A flat antenna is moved by hand along a horizontal 20 mm square bar, on a slider open at the top. This part closes the slider, takes the locking knob and holds the antenna. Two to a robot, 24 a year.

Datum: the bar's centre line at the slider's middle; x toward the bookshelf, y along the bar, z up.
- Slider: 36 mm square in plan, top face at z = 10.6, M3 threads at x = ±14, y = ±11.
- Glide tape, 0.5 mm, goes between this part and the bar.
- Knob: M6 stud, 10 mm long, presses on the bar at x = 0, y = 0.
- Antenna: 260 g, back face at x = 76, M4 threads 8 mm deep at y = ±10, z = 44 and 63; centre of mass at x = 87.
- If the antenna's outer face, at x = 98, catches on a shelf, the lift pushes there with up to 100 N.

The part is a lid and an upright face, so one bend makes it: a 36 mm wide strip of 5052, laser cut and folded to an L.

A caught antenna is the worst load. At the outer slider screws the moment is 100 N × 84 mm = 8.4 N m. If I count the countersunk holes there as lost, 23 mm of width remains. At 6 mm thick that is about 60 MPa, against some 190 MPa yield. The same 6 mm gives the knob six turns of M6 thread, so it needs no nut.

The inside bend radius is 8 mm, a little under the 9 mm usual for this alloy at 6 mm, so a trial bend comes first. The lid lies on the slider at z = 10.6, which leaves 0.6 mm over the bar for the tape. The upright leg ends at z = 72, just above the antenna's upper screws. The M3 screws are countersunk. All holes are drilled after bending, so the scatter of the bend doesn't shift the antenna against the knob.

The part in CadQuery (millimetres):

```python
"""Antenna arm. Closes the slider over the crossbar, takes the knob's thread and carries the antenna."""

import cadquery as cq

BAR = 20
BAR_X = 280
LINER_T, LINER_PLAY = 0.5, 0.2  # nylon glide tape between slider and crossbar
CHANNEL = BAR + LINER_PLAY + 2 * LINER_T
SLIDER = 36
SLIDER_HOLES = [(x, y) for x in (-14, 14) for y in (-11, 11)]
ANTENNA_X = 356
ARM_T, ARM_R, ARM_TOP, ARM_Z = 6, 8, 72, CHANNEL / 2
ANTENNA_HOLES = [(y, z) for y in (-10, 10) for z in (44, 63)]
THREAD = {3: (0.5, 2.5, 3.4), 4: (0.7, 3.3, 4.5), 5: (0.8, 4.2, 5.5), 6: (1, 5, 6.6), 8: (1.25, 6.8, 9)}
SUNK_HEAD = {3: (6.72, 2), 4: (8.96, 2.5)}

arm_x = ANTENNA_X - BAR_X
outer_r = ARM_R + ARM_T

# A bent strip, centred on y = 0
arm = (
    cq.Workplane("XZ")
    .moveTo(-SLIDER / 2, ARM_Z)
    .lineTo(arm_x - outer_r, ARM_Z)
    .tangentArcPoint((outer_r, outer_r))
    .lineTo(arm_x, ARM_TOP)
    .lineTo(arm_x - ARM_T, ARM_TOP)
    .lineTo(arm_x - ARM_T, ARM_Z + outer_r)
    .tangentArcPoint((-ARM_R, -ARM_R))
    .lineTo(-SLIDER / 2, ARM_Z + ARM_T)
    .close()
    .extrude(SLIDER / 2, both=True)
)

# Knob and slider screws
slider_face = cq.Workplane("XY", origin=(0, 0, ARM_Z + ARM_T))
arm = arm.copyWorkplane(slider_face).pushPoints([(0, 0)]).hole(6, ARM_T)
arm = (
    arm.copyWorkplane(slider_face)
    .pushPoints(SLIDER_HOLES)
    .cskHole(THREAD[3][2], SUNK_HEAD[3][0], 90, ARM_T)
)

# Antenna screws
antenna_face = cq.Workplane("YZ", origin=(arm_x, 0, 0))
arm = arm.copyWorkplane(antenna_face).pushPoints(ANTENNA_HOLES).hole(THREAD[4][2], ARM_T)

result = arm
```
